Where the cable leaves a charging plug, a flexible sleeve has to close the gap between the cable and the handle and ease the cable's bend at the edge. The sheath is 21 mm across; the handle's end wall is 3 thick with a hole of 32 and is split through the hole's middle, so its two halves close round the sleeve, and a clamp that takes the cable's pull begins nearly 12 inside the wall's outer face. The plug lives outdoors in sun and rain at -25 to 35 °C, is handled at every charge, and there are two on each column: 2,000 sleeves a year.

The sleeve must stay in the wall and bend with the cable. I mould it in EPDM, which stays flexible in the cold and stands sun and rain. It is pressed between two mould halves round a pin that forms the bore.

A groove 32 across and 3 wide fits the wall's hole. Because the handle closes round it in halves, the sleeve can be an unbroken ring with a full flange on both sides. The inner flange, 37 across and 4 thick, overlaps the hole by 2.5 all round, so the sleeve can't slip out. It ends 7 inside the wall's outer face, clear of the clamp. The outer flange, 39 across, covers the hole's edge by 3.5.

Outside, the sleeve tapers from 30 to 24 across and ends 12 from the wall with only 2 of rubber. It grows softer toward its end, so the cable doesn't bend sharply over hard plastic.

The bore is 20, 1 less than the sheath. A bore of 21 would lie on the cable without squeeze and wouldn't surely close the gap: a sheath slightly under 21, or a bore slightly over it, would let rain into the handle, where the contacts are live. At 20 the rubber stretches by 5% and presses on the sheath with 0.5 of squeeze all round. The stretch also swells the groove's floor by about 0.3 all round, so it presses on the wall's hole too. Its tightness against rain still has to be tested.

CAD program (build123d, mm):

```python
"""Cable boot."""

from build123d import *

BOOT_NECK = 32
CABLE_D = 21
SQUEEZE = 0.5  # of the bore on the sheath, all round


def outline(points):
    """A polygon; a third number rounds that corner."""
    with BuildSketch() as sketch:
        Polygon(*[p[:2] for p in points], align=None)
        for p in points:
            if len(p) == 3:
                fillet(sketch.vertices().sort_by_distance((p[0], p[1], 0))[0], p[2])
    return sketch.sketch


def turned(points):
    """Revolves a profile of (radius, z) about z."""
    revolve(Plane.XZ * outline(points), Axis.Z)


r = CABLE_D / 2 - SQUEEZE
with BuildPart() as boot:
    turned([(r, -7), (18.5, -7), (18.5, -3), (BOOT_NECK / 2, -3), (BOOT_NECK / 2, 0), (19.5, 0), (19, 2), (15, 4), (r + 2, 12), (r, 12)])

result = boot.part
```
